This part joins a robot arm's lowest drive to its plinth, 500 times a year. Heights count from the plinth's deck, angles from the drive's axis. Below the deck are eight M8 threads on a 184 mm circle from 22.5°, and two 6 mm pins on that circle at 0° and 180° stand up 6 mm. The drive's face is 53 mm up, with a 69.9 mm spigot pointing down 7 mm. Its twelve M5 threads lie on a 100 mm circle, every 22.5° except the quarter points, and a 5 mm pin at 180° stands out 5 mm. A ring of 154 mm outside and 147.08 mm pressed diameter closes the top at 74.5 mm. At 90°, 19 mm up, a supply connector needs two M3 threads 30 mm apart. Its terminals take a room 22 mm across and 16 mm deep, and the cable grip behind them an 18 mm bore. A 109 mm harness guard covers the heads of the drive's screws from below, on two M3 screws at 90° and 270° on a 97 mm circle. The gauge that sets the joint to zero needs a 2 mm notch in the top's outer edge at 90°. A brake stop brings 650 Nm; coolant mist is usual.

The shape goes from a 154 mm top to a wide bolt circle, with a cable room inside. Machined from solid it would be mostly chips, so it is sand-cast in A356 on one core, then milled and painted.

The foot flares to 208 mm, and eight pockets let the M8 screws in from outside. Each screw clamps an 8 mm floor. Tilting at 650 Nm pulls the worst one with about 1.8 kN.

The drive bolts to a 10 mm web with a 70 mm pilot bore. Its screws go in from below, through a room that opens from 126 to 150 mm. The taper also gives the core its draft.

Under a plain foot, coolant that settles on the deck could creep into the cable room. So a groove is milled into the underside for a 160 x 3 mm O-ring: 160 mm inside, 168 mm outside and 2.3 mm deep, which squeezes the ring by 23%. It runs inside the circle of screws and pins, so their holes need no seals. A little grease holds the ring while the foot is lowered.

One plinth pin enters a round hole, the other a radial slot, so their spacing needn't be exact. The drive's pin has a short radial slot too, which leaves centring to the pilot. An 18 mm bore behind the connector brings the cables in.

The part in FreeCAD (millimetres):

```python
"""Base foot. The slot for the second dowel points at the hole for the first, and leaves their pitch free."""

import math
import FreeCAD as App
import Part
from FreeCAD import Vector

SHOULDER_HEIGHT = 265
PITCH = {2: 0.4, 2.5: 0.45, 3: 0.5, 4: 0.7, 5: 0.8, 6: 1, 8: 1.25}
CLEAR = {2: 2.4, 2.5: 2.9, 3: 3.4, 4: 4.5, 5: 5.5, 6: 6.6, 8: 9}
HEAD = {2: 3.8, 2.5: 4.5, 3: 5.5, 4: 7, 5: 8.5, 6: 10, 8: 13}
LEAD_IN = 0.4
SLIP = 0.04
TIGHT = 0.03
STOCK = 2.5
SEAM_GAP = 0.5


class SIZE32:  # hat-type strain wave gear unit with crossed roller bearing
    gear_len = 42
    spline_pcd = 100
    spline_holes = 16
    screw = 5
    dowel = (5, 20)
    sleeve_flange = 6
    flange_t = 10
    spigot = (70, 7)  # diameter, height
    web = 10
    barrel_d = 154
    mouth = 24
    band = 12

    z_spline = sleeve_flange + gear_len
    z_face = z_spline + flange_t
    z_skirt = mouth + SEAM_GAP + band
    z_seat = z_face + web
    z_floor = z_seat + 1.5
    dowel_in = (dowel[1] - flange_t) / 2  # into the circular spline, and as far into the link
    slot_depth = dowel_in + 0.5
    guard_r = spline_pcd / 2 - 1.5


SKIRT_STEP = 6
DOWEL_FLOAT = 0.3
ZERO_MARK, ZERO_ANGLE = 2, 270  # the notch by which the joint is set to zero: its size, and its angle in the drive's frame, which is upside down here, so that it lies at 90° on the foot
GUARD_SCREW = 3
GUARD_ANGLES = (90, 270)


class SHOULDER:
    drop = 178

    roll_seat = drop - SIZE32.mouth


FOOT_D, FOOT_BAND, FOOT_WAIST, FOOT_ROOM_D = 208, 22, (166, 60), (150, 126)
FOOT_PCD = 184
FOOT_SCREWS = 8
FOOT_SCREW = 8
FOOT_SEAT = 8
FOOT_POCKET = 16
FOOT_POCKET_FLOOR = 16
FOOT_DOWEL = (6, 20)
DOWEL_SLOT = (9, 7.5)
FOOT_GROOVE = (160, 168, 2.3)  # for the 160 x 3 O-ring that keeps coolant on the deck out of the cable room: inside, outside, depth
INLET_HEIGHT, INLET_PAD, INLET_ROOM, INLET_PITCH = 19, (44, 34), 22, 30  # size 3A heavy-duty connector at the back
INLET_BORE, INLET_GRIP = 18, (16, 6)  # behind the connector's terminals, for the harness's grip: its depth and length


def polar(r, angle):
    return r * math.cos(math.radians(angle)), r * math.sin(math.radians(angle))


def circle_of(r, z, angles, down=False):
    """Places on a bolt circle; their z points out of the face that they lie on."""
    turn = App.Rotation(Vector(1, 0, 0), 180 if down else 0)
    return [App.Placement(Vector(*polar(r, a), z), turn) for a in angles]


def spaced(count, start=0.0):
    return [start + 360 * k / count for k in range(count)]


def turned(points):
    outline = [Vector(x, 0, z) for x, z in points]
    face = Part.Face(Part.makePolygon(outline + outline[:1]))
    return face.revolve(Vector(0, 0, 0), Vector(0, 0, 1), 360)


def holes(places, kind, d, depth, blind=False):
    """Like holes. kind: "drill", "ream", "tap" (d is the thread) or "flat" (a counterbore or spot face)."""
    outline = [(0, 0), (0, -depth), (d / 2, -depth), (d / 2, 0)]
    if blind:
        if kind == "tap":
            core_d, core_depth = round(d - PITCH[d], 2), depth + 2 * PITCH[d]
        else:
            core_d, core_depth = round(d - 0.2, 1), depth + 0.8
        outline[1:2] = [(0, -core_depth - 0.18 * core_d), (core_d / 2, -core_depth), (core_d / 2, -depth)]
    tool = turned(outline)
    return [tool.transformed(place.toMatrix()) for place in places]


def link_angles(d):
    return [a for a in spaced(d.spline_holes) if a % 90]


DOWEL_ANGLE = 180


def slot_wire(x0, x1, width, z=0.0):
    """A slot along x, from the centre of one round end to that of the other."""
    r = width / 2
    a, b = Vector(x0, -r, z), Vector(x1, -r, z)
    c, d = Vector(x1, r, z), Vector(x0, r, z)
    return Part.Wire([
        Part.LineSegment(a, b).toShape(),
        Part.Arc(b, Vector(x1 + r, 0, z), c).toShape(),
        Part.LineSegment(c, d).toShape(),
        Part.Arc(d, Vector(x0 - r, 0, z), a).toShape(),
    ])


def dowel_slot(d, depth):
    """Clocks the link on the output flange's dowel, and leaves the centring to the pilot; from the face on which the two meet."""
    slot = Part.Face(slot_wire(-DOWEL_FLOAT, DOWEL_FLOAT, d.dowel[0] + SLIP)).extrude(Vector(0, 0, depth))
    return slot.translated(Vector(*polar(d.spline_pcd / 2, DOWEL_ANGLE), d.z_face))


def zero_mark(d, angle):
    """The round end of a notch beside a seam ring. With the joint at zero, a forked gauge drops into that of the housing and that of the link."""
    return App.Placement(Vector(*polar(d.barrel_d / 2 - ZERO_MARK / 2, angle), 0), App.Rotation(Vector(0, 0, 1), angle))


def radial_slot(place, width, z0, z1, taper=0.0):
    """A slot that starts round at a screw and runs outward."""
    start = slot_wire(0, 24, width, z0)
    if taper:
        end_width = width - 2 * (z1 - z0) * math.tan(math.radians(taper))
        slot = Part.makeLoft([start, slot_wire(0, 24, end_width, z1)], True, True)
    else:
        slot = Part.Face(start).extrude(Vector(0, 0, z1 - z0))
    return slot.transformed(place.toMatrix())


def socket_steps(d):
    """The bores by which a link sits on a drive, as (diameter, z of the floor): seam ring's seat, skirt, pilot"""
    return [(d.barrel_d - 7, d.z_skirt + SKIRT_STEP), (d.barrel_d - 15, d.z_face), (d.spigot[0], d.z_floor)]


def screw_seat_d(d):
    return d.spline_pcd + HEAD[d.screw] + 1.5


def socket_outline(d):
    (ring, z_ring), (skirt, z_face), (pilot, _) = [(size / 2, z) for size, z in socket_steps(d)]
    seat, z_seat, far = screw_seat_d(d) / 2, d.z_seat, d.barrel_d / 2 + 1.5
    return [(0, d.z_skirt - 10), (far, d.z_skirt - 10), (far, d.z_skirt), (ring + LEAD_IN, d.z_skirt), (ring, d.z_skirt + LEAD_IN), (ring, z_ring), (skirt, z_ring), (skirt, z_face),
            (pilot + LEAD_IN, z_face), (pilot, z_face + LEAD_IN), (pilot, z_seat), (seat, z_seat), (seat, d.z_floor + 0.1), (0, d.z_floor + 0.1)]


def socket_holes(d, frame):
    screws = [frame * p for p in circle_of(d.spline_pcd / 2, d.z_face, link_angles(d), True)]
    guard = [frame * p for p in circle_of(d.guard_r, d.z_face, GUARD_ANGLES, True)]
    return holes(screws, "drill", CLEAR[d.screw], d.web) + holes(guard, "tap", GUARD_SCREW, d.web)


def link_zero_mark(d, frame, angle=ZERO_ANGLE):
    return radial_slot(frame * zero_mark(d, angle), ZERO_MARK, d.z_skirt, d.z_skirt + ZERO_MARK)


def cut_socket(piece, d, frame):
    piece = piece.cut(turned(socket_outline(d)).transformed(frame.toMatrix()))
    piece = piece.cut([link_zero_mark(d, frame), dowel_slot(d, d.slot_depth).transformed(frame.toMatrix())])
    return piece.cut(socket_holes(d, frame))


FOOT_FRAME = App.Placement(Vector(0, 0, SHOULDER_HEIGHT - SHOULDER.roll_seat), App.Rotation(Vector(1, 0, 0), 180))
FOOT_TOP, FOOT_ROOF = (SHOULDER_HEIGHT - SHOULDER.roll_seat - z for z in (SIZE32.z_skirt, SIZE32.z_floor))
FOOT_ANGLES, FOOT_DOWEL_ANGLES = spaced(FOOT_SCREWS, 180 / FOOT_SCREWS), (0, 180)
INLET_FRAME = App.Placement(Vector(0, FOOT_D / 2, INLET_HEIGHT), App.Rotation(Vector(1, 0, 0), -90))


def foot_holes():
    """From above, from below, and from the back."""
    inlet_screws = [INLET_FRAME * p for p in circle_of(INLET_PITCH / 2, 0, (0, 180))]
    return [
        holes(circle_of(FOOT_PCD / 2, FOOT_POCKET_FLOOR, FOOT_ANGLES), "flat", HEAD[FOOT_SCREW] + 1, FOOT_POCKET_FLOOR - FOOT_SEAT),
        holes(circle_of(FOOT_PCD / 2, 0, FOOT_ANGLES, True), "drill", CLEAR[FOOT_SCREW], FOOT_SEAT),
        holes(circle_of(FOOT_PCD / 2, 0, FOOT_DOWEL_ANGLES[:1], True), "ream", FOOT_DOWEL[0] + TIGHT, DOWEL_SLOT[1], blind=True),
        holes([INLET_FRAME], "drill", INLET_BORE, 38),
        holes([INLET_FRAME], "flat", INLET_ROOM, INLET_GRIP[0]),
        holes(inlet_screws, "tap", 3, 8, blind=True),
    ]


def foot_skin():
    top, room, roof = SIZE32.barrel_d / 2, *(size / 2 for size in FOOT_ROOM_D)
    waist = Vector(FOOT_WAIST[0] / 2, 0, FOOT_WAIST[1])
    corner = Vector(FOOT_D / 2 - 0.6, 0, FOOT_BAND)
    bottom = Vector(FOOT_D / 2, 0, -STOCK)
    rim = Vector(top - 0.2, 0, FOOT_TOP + STOCK)

    # rounding between the flank and the band
    radius = 15
    up, down = (waist - corner).normalize(), (bottom - corner).normalize()
    half = up.getAngle(down) / 2
    round_start = corner + up * (radius / math.tan(half))
    round_mid = corner + (up + down).normalize() * (radius / math.sin(half) - radius)
    round_end = corner + down * (radius / math.tan(half))

    # hollow arc from the rim to the waist
    chord = waist - rim
    sagitta = 60 - math.sqrt(60 ** 2 - (chord.Length / 2) ** 2)
    hollow = (rim + waist) * 0.5 + Vector(chord.z, 0, -chord.x).normalize() * sagitta

    inside = Part.makePolygon([bottom, Vector(room, 0, -STOCK), Vector(roof, 0, FOOT_ROOF), Vector(0, 0, FOOT_ROOF), Vector(0, 0, FOOT_TOP + STOCK), rim])
    profile = Part.Wire([
        Part.LineSegment(waist, round_start).toShape(),
        Part.Arc(round_start, round_mid, round_end).toShape(),
        Part.LineSegment(round_end, bottom).toShape(),
        *inside.Edges,
        Part.Arc(rim, hollow, waist).toShape(),
    ])
    skin = Part.Face(profile).revolve(Vector(0, 0, 0), Vector(0, 0, 1), 360)

    # pad for the inlet, with drafted sides
    y = FOOT_D / 2 - 16
    wide = INLET_PAD[0] / 2 + 1
    narrow = wide - (INLET_PAD[1] + STOCK) * math.tan(math.radians(1.5))
    pad = Part.Face(Part.makePolygon([
        Vector(-wide, y, -STOCK), Vector(wide, y, -STOCK), Vector(narrow, y, INLET_PAD[1]), Vector(-narrow, y, INLET_PAD[1]), Vector(-wide, y, -STOCK),
    ])).extrude(Vector(0, 16, 0))
    skin = skin.fuse(pad).removeSplitter()

    pockets = []
    for a in FOOT_ANGLES:
        place = App.Placement(Vector(*polar(FOOT_PCD / 2, a), 0), App.Rotation(Vector(0, 0, 1), a))
        pockets.append(radial_slot(place, FOOT_POCKET, FOOT_POCKET_FLOOR, FOOT_TOP, taper=-1.5))
    return skin.cut(pockets)


foot = foot_skin()
foot = foot.cut(Part.makeBox(2 * FOOT_D, 2 * FOOT_D, STOCK + 1, Vector(-FOOT_D, -FOOT_D, -STOCK - 1)))
foot = cut_socket(foot, SIZE32, FOOT_FRAME)
for tools in foot_holes():
    foot = foot.cut(tools)

slot_width = FOOT_DOWEL[0] + SLIP
slot_half = (DOWEL_SLOT[0] - slot_width) / 2
slot = Part.Face(slot_wire(-slot_half, slot_half, slot_width)).extrude(Vector(0, 0, DOWEL_SLOT[1]))
foot = foot.cut(slot.translated(Vector(*polar(FOOT_PCD / 2, FOOT_DOWEL_ANGLES[1]), 0)))

groove = Part.makeCylinder(FOOT_GROOVE[1] / 2, FOOT_GROOVE[2]).cut(Part.makeCylinder(FOOT_GROOVE[0] / 2, FOOT_GROOVE[2]))
foot = foot.cut(groove)

result = foot.removeSplitter()
Part.show(result)
```
